Please design the soft stop for the opening stroke of a 16 mm air piston. It travels with the rod and meets an aluminium wall. The wall has a hole for the rod, 8.6 mm across at its mouth.

On the rod, a groove 1.6 mm wide with a 7.4 mm root lies directly in front of a flat shoulder, 11.9 mm across. The rod beyond the groove is 7.95 mm. The shoulder must stop 1.5 mm short of the wall. A coil spring, 13 mm inside, surrounds everything and must not be touched.

The push is up to 121 N, 180 times a minute, in greased air. The stop is fitted over the rod's end by hand. Yearly need: 4,000.

A plain ring does this job. In TPU it stretches from 7.4 to 7.95, about 7%, as it slides along the rod, and then closes into the groove. It needs no fastener.

Its thickness is the 1.5 mm stand-off, which leaves 0.1 of play in the groove. I make the outside 11.8, so the shoulder's flat backs the whole ring and the spring keeps 0.6 of room a side. Outside the hole's mouth, π/4 × (11.8² − 8.6²) = 51 mm² bears on the wall, so 121 N gives 2.4 MPa.

Both faces are alike, so it cannot go on the wrong way round. It is injection moulded, parted at one face and gated at the rim.

The part in CadQuery (millimetres):

```python
"""Front bumper."""

import cadquery as cq

FRONT_BUMPER_D, FRONT_BUMPER_BORE, FRONT_BUMPER_T = 11.8, 7.4, 1.5  # snaps into a groove of the rod, and ends the opening stroke
d = FRONT_BUMPER_D
bore = FRONT_BUMPER_BORE
length = FRONT_BUMPER_T

ring = cq.Workplane("XY").circle(d / 2).circle(bore / 2).extrude(length)

result = ring
```
